This bolt lies on a radius of a lens clamp and both catches and tightens it; all positions are from the lens axis, in the clamped state. It works in a hardened eye (outer face at 41.3 mm, a 60° countersink 1 mm deep, then 1.5 mm of straight 7 mm bore) that starts up to 2.2 mm off line, in a sleeve bored 8 mm from 42 to 55.9 mm and 5.5 mm to 57.4 mm, against a spring 7.6 mm outside and 6.4 mm inside, and in a knob nut with a 4 mm hole, 3 mm deep, that starts at 59.4 mm. Drawn out 3.1 mm it must still hold the eye by 1 mm, and at 5.8 mm it must clear it and stop; the eye loads its flank with 590 N, 295 N of that along the bolt, and 20,000 are needed yearly.

The flank slides under load outdoors, so the bolt is stainless 420, turned from bar and hardened.

Its pilot, 2.5 mm across with a rounded tip at 35.9 mm, enters the eye up to 2.25 mm off line. Drawn out 3.1 mm it still lies 1.3 mm in the straight bore; at 5.8 mm it clears the eye by 0.4 mm. Behind it a cone of 30° a side matches the countersink and centres the eye.

The journal is 7.9 mm and the stem 5.4 mm, each with 0.1 mm of play, so neither needs grinding. Between them a 6.2 mm collar, 4.3 mm long, centres the spring and meets the sleeve's end wall at full pull.

The stem ends in a shoulder 0.7 mm wide that squares the nut: 295 N on 10 mm² is 29 MPa. The 4.03 mm spigot beyond it is knurled to hold in the nut's 4 mm hole.

The model, in CadQuery:

```python
"""Lock bolt. The origin is at its tip, 35.9 mm from the lens axis, and Z runs outward; names ending in _U are distances from the lens axis."""

import cadquery as cq
from math import radians, tan

TIP_U, PILOT_D, PILOT_L, PILOT_R, CONE_ANGLE = 35.9, 2.5, 1.9, 0.5, 30
GUIDE_D, STEM_D, GUIDE_PLAY, HEAD_U, COLLAR_D, COLLAR_L = 8, 5.5, 0.1, 45.8, 6.2, 4.3
SPIGOT_D, SPIGOT_L, SPIGOT_TIGHT, CHAMFER = 4, 3, 0.03, 0.2
END_WALL = 1.5
ENGAGED, TAKE_UP, PULL = 3.1, 2, 2.7  # the knob's travel: out to its thread's mouth, in to its stop, and out from the mouth
CONE = tan(radians(CONE_ANGLE))
CONE_U = TIP_U + PILOT_L
SEAT_U = HEAD_U + ENGAGED + PULL + COLLAR_L
BUSH_END_U = SEAT_U + END_WALL
THREAD_LEAD = 0.6  # the chamfers at the threads' mouths nest this far before they catch
INSERT_U, CUP_L = BUSH_END_U - ENGAGED - THREAD_LEAD, THREAD_LEAD + ENGAGED + TAKE_UP

# Pilot, cone and journal; a collar that centres the spring and ends the pull; a stem whose shoulder squares the knob on the knurled spigot
pilot, head, collar = PILOT_D / 2, (GUIDE_D - GUIDE_PLAY) / 2, COLLAR_D / 2
stem, spigot, shoulder = (STEM_D - GUIDE_PLAY) / 2, (SPIGOT_D + SPIGOT_TIGHT) / 2, INSERT_U + CUP_L
end = shoulder + SPIGOT_L
bolt = (
    cq.Workplane("XZ", origin=(0, 0, -TIP_U))
    .moveTo(0, TIP_U)
    .lineTo(pilot - PILOT_R, TIP_U)
    .tangentArcPoint((PILOT_R, PILOT_R))
    .lineTo(pilot, CONE_U)
    .lineTo(head, CONE_U + (head - pilot) / CONE)
    .lineTo(head, HEAD_U - CHAMFER)
    .lineTo(head - CHAMFER, HEAD_U)
    .lineTo(collar, HEAD_U)
    .lineTo(collar, HEAD_U + COLLAR_L)
    .lineTo(stem, HEAD_U + COLLAR_L)
    .lineTo(stem, shoulder)
    .lineTo(spigot, shoulder)
    .lineTo(spigot, end - CHAMFER)
    .lineTo(spigot - CHAMFER, end)
    .lineTo(0, end)
    .close()
    .revolve(360, (0, 0), (0, 1))
)

result = bolt
```
